I need the piece that hangs a small motor under a flat deck, two per motor and 2,000 a year.

Take the M3 tapped hole in the motor's vertical face as datum. The motor's top edge is 4.6 mm above it. A spacer of 7 mm diameter under the deck ends in a flat face 7.0 mm above the datum, centred 4.2 mm inboard of the motor's face, so over the motor. An M3 screw comes down through deck and spacer and ends 2.0 mm below that flat face. Fingers and spanners can't get in there, so your part has to hold the screw by itself.

A wheel turns 4.0 mm outside the motor's face, and the head and washer of the motor screw need 2.4 mm of that.

Each piece carries 25 N downward at the deck screw. In a fall it sees a bending moment of about 230 N mm, where a slight set is tolerable but collapse isn't. Indoor use.

The part has to turn a corner between a vertical face and a horizontal one, and carry a thread in 2.4 mm of height. An angle of 1 mm strip does both. Strip alone would give the screw two turns, so a collar is drawn 1.1 mm further down. That makes 2.1 mm of thread, four turns on the screw, and leaves 0.3 mm above the motor.

The collar and the 1 mm inside bend call for a forming grade, DC01. At 2,000 a year a small die pierces, draws, trims and bends it, and nickel plating protects it.

The strip is 7 mm wide, so its section modulus is 7 x 1² / 6 = 1.17 mm³. The deck's 25 N acts 4.7 mm from the middle of the upright: 118 N mm, or 101 MPa. The fall gives 197 MPa, about the yield of the skin. The full plastic moment is half as high again, so it may set a little but won't fold.

The motor's leg has a 3.2 mm clearance hole. Both legs end 4 mm beyond the centres of their holes.

The model, in OpenSCAD:

```openscad
// Bracket, drawn upside down: z points downward in use. The deck's leg lies on z = 0 along +x; the motor's leg stands at x = 0. The datum, the tapped hole in the motor's face, is at (1, 0, 7).

$fn = 96;
eps = 0.01;

bracket_t = 1;
bracket_w = 7;
bracket_r = 1;
bracket_end = 4;
bracket_corner = 0.5;
bracket_drop = 7;     // from the outer face to the motor's hole
bracket_reach = 5.2;  // from the outer face to the deck screw's hole
collar_h = 1.1;       // drawn collar with the M3 thread
m3 = 3;
m3_hole = 3.2;

foot = bracket_reach + bracket_end;
upright = bracket_drop + bracket_end;

// A rectangle from the origin, rounded at the origin only.
module rounded_at_origin(size, r) {
    hull() {
        translate([r, r]) circle(r);
        translate([r, 0]) square([size.x - r, size.y]);
        translate([0, r]) square([size.x, size.y - r]);
    }
}

// A strip bent square: its outer corner at the origin, its foot along x and its upright along y.
module angle_section(thickness, radius, foot, upright) {
    difference() {
        rounded_at_origin([foot, upright], radius + thickness);
        translate([thickness, thickness])
            rounded_at_origin([foot, upright], radius);
    }
}

// The flat outline of a leg along x, with its end corners rounded.
module leg_outline(length) {
    hull() {
        translate([-eps, -bracket_w / 2])
            square([length - bracket_corner + eps, bracket_w]);
        for (side = [-1, 1])
            translate([length - bracket_corner, side * (bracket_w / 2 - bracket_corner)])
                circle(bracket_corner);
    }
}

module bent_strip() {
    intersection() {
        // Overlong and overwide: the leg outlines trim it to size.
        rotate([90, 0, 0])
            linear_extrude(bracket_w + 2 * eps, center = true)
                angle_section(bracket_t, bracket_r, foot + eps, upright + eps);
        translate([0, 0, -eps])
            linear_extrude(upright + 2 * eps)
                leg_outline(foot);
        translate([foot + eps, 0, 0])
            rotate([0, -90, 0])
                linear_extrude(foot + 2 * eps)
                    leg_outline(upright);
    }
}

module bracket() {
    difference() {
        union() {
            bent_strip();
            translate([bracket_reach, 0, bracket_t - eps])
                cylinder(d = m3 + bracket_t, h = collar_h + eps);
        }
        // Deck screw
        translate([bracket_reach, 0, -eps])
            cylinder(d = m3, h = bracket_t + collar_h + 2 * eps);
        // Motor's hole
        translate([-eps, 0, bracket_drop])
            rotate([0, 90, 0])
                cylinder(d = m3_hole, h = bracket_t + 2 * eps);
    }
}

bracket();
```
